The rope drum of a pallet crane needs its shaft. Positions count along the axis from the drum's middle, positive toward the gear unit.

- The drum has two keyed hubs, each from 65 to 165 mm either side, bored 60.04 mm, with their keyways in line. An M12 set screw in each hub bears on the shaft and holds the drum lengthwise. The shaft goes in from the end, after the drum is welded.
- A flange bearing for a 60 mm shaft sits at -194 to -259 mm, held by grub screws.
- The gear unit has a 60 mm hollow shaft with a keyway. Its mouth is at 367 mm and its inner web at 517 mm. An M12 screw through the web pulls shaft and unit together.

The rope pulls 11.1 kN in normal lifting, at a radius of 145 mm, anywhere along the drum. It starts and stops all day and always pulls the same way. Keys are to DIN 6885. Forty a year.

Hubs, bearing and gear unit all ask for 60 mm, so the shaft can be one diameter from end to end. That means ground shafting, sawn to 777 mm, with no turning and no shoulders. The gear unit's screw and the bearing's grub screws fix it lengthwise.

If the rope's pull acts at mid-span between bearing and gear unit, 593 mm apart, bending is 1.65 kN·m. Across a keyway that is about 90 MPa, reversing with each turn, before the notch is counted. Torque adds 1.6 kN·m. Tempered shaft steel has margin for the notch.

Three keyways, 18 mm wide and 90 mm long, lie in one line. The two drum keys can then sit in the shaft while it slides through both hubs. The ends are closed, so the keys can't creep out.

Each end has a ground lead-in, 0.4 mm deep over 3 mm, to find the bores. The gear end has an M12 thread, 22 mm deep, for the pull-in screw.

The part in OpenSCAD (millimetres):

```openscad
// Drum shaft. It lies along z, with the gear unit toward +z; the drum's middle is at z = -55.

$fn = 96;
eps = 0.01;

PITCH = 1.75;  // M12
CORE_D = 10.2;  // core drill for M12
KEY_W = 18;  // DIN 6885 for a 60 mm shaft: width, depth in shaft
KEY_DEPTH = 7;
BIG_SHAFT_D = 60;
TAPER = 0.4;
TAPER_L = 3;
DRUM_X = -55;
BARREL_L = 240;
DRUM_DISC_T = 10;
DRUM_HUB_L = 100;
DRUM_HUB_OUT = 35;
HOIST_X = 430;
STAND_X = -245;
HOIST_SHAFT = [STAND_X - 70, HOIST_X + 32];
SIDES = [-1, 1];
LONG_KEY = 90;
END_THREAD = 22;

DRUM_HUB_Z = BARREL_L / 2 + DRUM_DISC_T + DRUM_HUB_OUT - DRUM_HUB_L;
HOIST_KEYS = [
    for (s = SIDES) [DRUM_X + s * (DRUM_HUB_Z + DRUM_HUB_L / 2), LONG_KEY],
    [HOIST_SHAFT[1] - 85, LONG_KEY]
];

// Tapped hole that goes down from the origin, with the core drill's run-on and point.
module blind_thread(d, depth) {
    drilled = depth + 2 * PITCH;
    rotate_extrude()
        polygon([
            [0, -drilled - 0.3 * CORE_D],
            [CORE_D / 2, -drilled],
            [CORE_D / 2, -depth],
            [d / 2, -depth],
            [d / 2, eps],
            [0, eps]
        ]);
}

module slot(length, width) {
    hull()
        for (s = SIDES)
            translate([0, s * (length - width) / 2])
                circle(d = width);
}

// Closed keyways on the +x side; a seat is [middle, length].
module shaft_keyways(d, seats) {
    for (seat = seats)
        translate([d / 2 - KEY_DEPTH, 0, seat[0]])
            rotate([90, 0, 90])
                linear_extrude(KEY_DEPTH + eps)
                    slot(seat[1], KEY_W);
}

// Ground shaft with a lead-in at each end.
module ground_shaft(d, start, end) {
    rotate_extrude()
        polygon([
            [0, start],
            [d / 2 - TAPER, start],
            [d / 2, start + TAPER_L],
            [d / 2, end - TAPER_L],
            [d / 2 - TAPER, end],
            [0, end]
        ]);
}

difference() {
    ground_shaft(BIG_SHAFT_D, HOIST_SHAFT[0], HOIST_SHAFT[1]);
    shaft_keyways(BIG_SHAFT_D, HOIST_KEYS);
    translate([0, 0, HOIST_SHAFT[1]])
        blind_thread(12, END_THREAD);
}
```
